The mower's battery stands upright on a flat metal tray, and a strap over its top holds it down. What's missing is something to keep its foot from sliding. Design one piece that serves at either end; that makes two a year.

The battery is 181 × 77 mm in plan and weighs 4.8 kg. Measured from its centre, the tray has two 3.4 mm holes at each end, 96 mm out along its length and 25 mm either side of the middle, for 2.9 mm tapping screws from below. The tray is 3 mm thick.

Ahead of the battery a moving bumper part comes within 42 mm of its long centre line, and beyond each end a gearbox starts 105 mm out. Reckon with 3 g in a bump, so about 140 N: 70 N for each piece sideways, but all of it on one piece lengthways. The battery is lowered in blind, from above.

Sliding can go lengthways or sideways, so each piece is a U that takes the end of the battery and 9 mm of both long sides. Half of the 77 mm width, 0.5 mm of play and a 2.5 mm wall come to 41.5 mm, just inside the 42 allowed. At the end I leave 1 mm for the battery's tolerance. There's no floor, so the battery stands straight on the tray.

The walls are 20 mm high. Over the top 4 mm they open by 1.5 mm on the inside, which guides a battery lowered blind.

The long sides hang on the end wall alone, so they're high and short, only 10 mm long inside, and the end wall is 8 mm thick. 70 N spread over the 9 mm bends the root with 385 N·mm, about 20 MPa where sintered PA12 breaks at about 48, and springs the tip out by 0.25 mm. Between screw and corner the end wall takes some 665 N·mm, under 4 MPa, and adds about 0.1 mm, so the tip gets to 41.85 mm, still inside the 42. Sides 12 mm high that held 14 mm of the battery would see about 53 MPa and spring out by some 1.5 mm, into the bumper part; an end wall of 2.5 mm would see about 62 MPa and swing the tip out another 5 mm.

The end wall is thick enough to stand over the tray's holes and take the screws itself. It reaches 99.5 mm from the centre, clear of the gearbox. A 9.5 mm screw has 6.5 mm of thread in it.

Sintered PA12 suits two pieces a year: it needs no mould, takes tapping screws and doesn't mind a little acid.

The part in FreeCAD (millimetres):

```python
"""Battery shoe. The origin is on the tray at the inner face of the end wall, 91.5 mm from the battery's centre; x points away from the battery."""

import FreeCAD as App
import Part
from FreeCAD import Vector

SIDES = (-1, 1)
PILOT = {2.2: 1.7, 2.9: 2.3, 4.2: 3.3}  # pilot holes of tapping screws
BATTERY = (181, 77, 167)
SHOE_PLAY, SHOE_WALL, SHOE_H, SHOE_GRIP, SHOE_SCREWS = (1, 0.5), 2.5, 20, 10, [(4.5, s * 25) for s in SIDES]  # a shoe takes each end of the battery
SHOE_END = 8  # the end wall carries the long sides and takes the screws


def block(x0, x1, y0, y1, z0, z1):
    return Part.makeBox(x1 - x0, y1 - y0, z1 - z0, Vector(x0, y0, z0))


def rod(d, z0, z1, x, y):
    return Part.makeCylinder(d / 2, z1 - z0, Vector(x, y, z0))


half, lead = BATTERY[1] / 2 + SHOE_PLAY[1], SHOE_WALL - 1
shoe = block(-SHOE_GRIP, SHOE_END, -half - SHOE_WALL, half + SHOE_WALL, 0, SHOE_H)
shoe = shoe.cut(block(-2 * SHOE_GRIP, 0, -half, half, 0, SHOE_H))
for x, y in SHOE_SCREWS:
    shoe = shoe.cut(rod(PILOT[2.9], 0, SHOE_H, x, y))

sections = []
for z, wider in ((SHOE_H - 4, 0), (SHOE_H, lead)):  # lead-in
    x0, x1, y1 = -2 * SHOE_GRIP - wider, wider, half + wider
    sections.append(Part.makePolygon([
        Vector(x0, -y1, z),
        Vector(x1, -y1, z),
        Vector(x1, y1, z),
        Vector(x0, y1, z),
        Vector(x0, -y1, z),
    ]))
shoe = shoe.cut(Part.makeLoft(sections, True))

result = shoe
Part.show(result)
```
